This shaft carries a servo motor's rotor and drives a belt pulley; 1,000 a year. Stations are in mm behind the mounting face. The pulley end is 32 k6 from -58 to the face, with a 10 x 8 x 50 key centred at -30 and an M8 thread, and a lip seal runs on 32 mm from -2 to 5. A ball bearing of 40 mm bore sits from 15 to 38 and must locate the shaft both ways; one of 30 mm bore sits from 368 to 387. Rotor rings of 45 mm bore are shrunk on from 72 to 352. A resolver rotor of 17 mm bore, with a 4 mm key, sits from 394 to 420 and is clamped by an M12 nut. The belt pulls 1,500 N at -30, and torque peaks at 100 N m at up to 3,350 rpm.

Everything must slide on from one end or the other, so the steps rise from both ends to one collar, 52 mm across, from 38 to 72. The front bearing stops against its front and the rotor rings against its rear. A circlip groove, 37.5 mm across, locks the bearing on the other side.

The shaft is C45, turned between collet and centre, with its keyways milled. Its seal track is hardened and its seats are ground between centres, which stay in both ends.

The belt bends it most on the 32 mm diameter at the step at 9.65: 1,500 x 39.65 = 59 N m, or 18 MPa. With peak torque that makes 33 MPa before notch effects, low for C45.

The rotor seat is 45.08 mm, for the shrink fit. Behind it a 38 mm shoulder stops the rear bearing. The 17 mm seat ends at 419, 1 mm short of the resolver's rotor, so the nut clamps the rotor and not the shaft's step.

The model, in CadQuery:

```python
"""Shaft."""

import math
import cadquery as cq

REAR_SEAM_AT = 366
SHAFT_END_D, SHAFT_END_L = 32, 58
KEY_W = 10
KEY_L = 50
KEYWAY_DEEP = 5
KEY_AT = -30
KEYWAY_TIGHT = 0.02  # P9
END_THREAD_DEEP, CENTRE_D = 20, (10, 6)  # M8 and a 60 degree centre in front, a centre behind
PITCH = {3: 0.5, 4: 0.7, 5: 0.8, 6: 1, 8: 1.25, 12: 1.75}
TAP_DRILL = {3: 2.5, 4: 3.3, 5: 4.2, 6: 5, 8: 6.8}
REAR_HUB = (2, 36)
CORE_AT = 80
HUBS = 3
HUB_L = 88
HUB_BORE = 45
PRESS = 0.08
RING_T, COLLAR_D = 8, 52
SHAFT_L_BEHIND = 440
FRONT_BEARING, FRONT_BEARING_AT = (40, 90, 23), 15  # 6308: bore, outside, width
REAR_BEARING, REAR_BEARING_AT = (30, 72, 19), REAR_SEAM_AT + REAR_HUB[0]  # 6306
JOURNAL_OVER = 0.012
RETAINER_AT = FRONT_BEARING_AT + FRONT_BEARING[2]
REAR_SHOULDER_D, STUB_SHOULDER_D = 38, 24
CIRCLIP_GROOVE_D = 37.5
CIRCLIP_GROOVE_W = 1.85
CIRCLIP_EDGE = 4
RESOLVER_L = 26
RESOLVER_PILOT = 8
RESOLVER_BORE = 17
RESOLVER_AT = REAR_SEAM_AT + REAR_HUB[1] - RESOLVER_PILOT
RESOLVER_KEY_W, RESOLVER_KEY_L, RESOLVER_KEYWAY_DEEP, RESOLVER_KEY_AT = 4, 16, 2.5, RESOLVER_AT + 12


def slope(angle, length):
    return length * math.tan(math.radians(angle))


def drill_depth(size, thread_depth):
    """A blind hole is drilled three pitches deeper than its thread."""
    return thread_depth + 3 * PITCH[size]


COLLAR_END_AT = CORE_AT - RING_T
HUBS_END_AT = CORE_AT + HUBS * HUB_L
CIRCLIP_GROOVE_AT = FRONT_BEARING_AT - CIRCLIP_GROOVE_W
STUB_END_AT = RESOLVER_AT + RESOLVER_L - 1
SHAFT_STEPS = [
    (SHAFT_END_D + JOURNAL_OVER, CIRCLIP_GROOVE_AT - CIRCLIP_EDGE + 0.5, 1),
    (FRONT_BEARING[0] + JOURNAL_OVER, RETAINER_AT, 0.5),
    (COLLAR_D, COLLAR_END_AT, 0.5),
    (HUB_BORE + PRESS, HUBS_END_AT + RING_T + 2, 1),
    (REAR_SHOULDER_D, REAR_BEARING_AT, 0.5),
    (REAR_BEARING[0] + JOURNAL_OVER, REAR_BEARING_AT + REAR_BEARING[2] + 1, 0.8),
    (STUB_SHOULDER_D, RESOLVER_AT, 0.5),
    (RESOLVER_BORE - 0.02, STUB_END_AT, 0.5),
    (12, SHAFT_L_BEHIND, 1.2),  # M12
]


def shaft_profile():
    """(r, z) from the shaft's end to its rear; the steps rise to the collar and fall behind it."""
    points, start, collar = [], -SHAFT_END_L, [d for d, _, _ in SHAFT_STEPS].index(COLLAR_D)
    for k, (d, end, c) in enumerate(SHAFT_STEPS):
        points += [(d / 2 - c, start), (d / 2, start + c)] if k <= collar else [(d / 2, start)]
        points += [(d / 2, end - c), (d / 2 - c, end)] if k >= collar else [(d / 2, end)]
        start = end
    return points


KEY_SEAT = cq.Plane((KEYWAY_DEEP - SHAFT_END_D / 2, 0, KEY_AT), (0, 0, 1), (-1, 0, 0))
RESOLVER_KEY_SEAT = cq.Plane((RESOLVER_KEYWAY_DEEP - RESOLVER_BORE / 2, 0, RESOLVER_KEY_AT), (0, 0, 1), (-1, 0, 0))

front, rear = (d / 2 for d in CENTRE_D)
shaft = (
    cq.Workplane("XZ")
    .polyline([(0, -SHAFT_END_L + slope(60, front)), (front, -SHAFT_END_L), *shaft_profile(), (rear, SHAFT_L_BEHIND), (0, SHAFT_L_BEHIND - slope(60, rear))])
    .close()
    .revolve(360, (0, 0), (0, 1))
)
circlip_groove = (
    cq.Workplane("XY", origin=(0, 0, CIRCLIP_GROOVE_AT))
    .circle(COLLAR_D / 2)
    .circle(CIRCLIP_GROOVE_D / 2)
    .extrude(CIRCLIP_GROOVE_W)
)
shaft = (
    shaft.cut(circlip_groove)
    .faces("<Z")
    .workplane(origin=(0, 0, -SHAFT_END_L))
    .cboreHole(TAP_DRILL[8], 8, END_THREAD_DEEP, drill_depth(8, END_THREAD_DEEP))
)
for seat, length, width in ((KEY_SEAT, KEY_L, KEY_W), (RESOLVER_KEY_SEAT, RESOLVER_KEY_L, RESOLVER_KEY_W)):
    shaft = shaft.cut(cq.Workplane(seat).slot2D(length, width - KEYWAY_TIGHT).extrude(width))

result = shaft
```
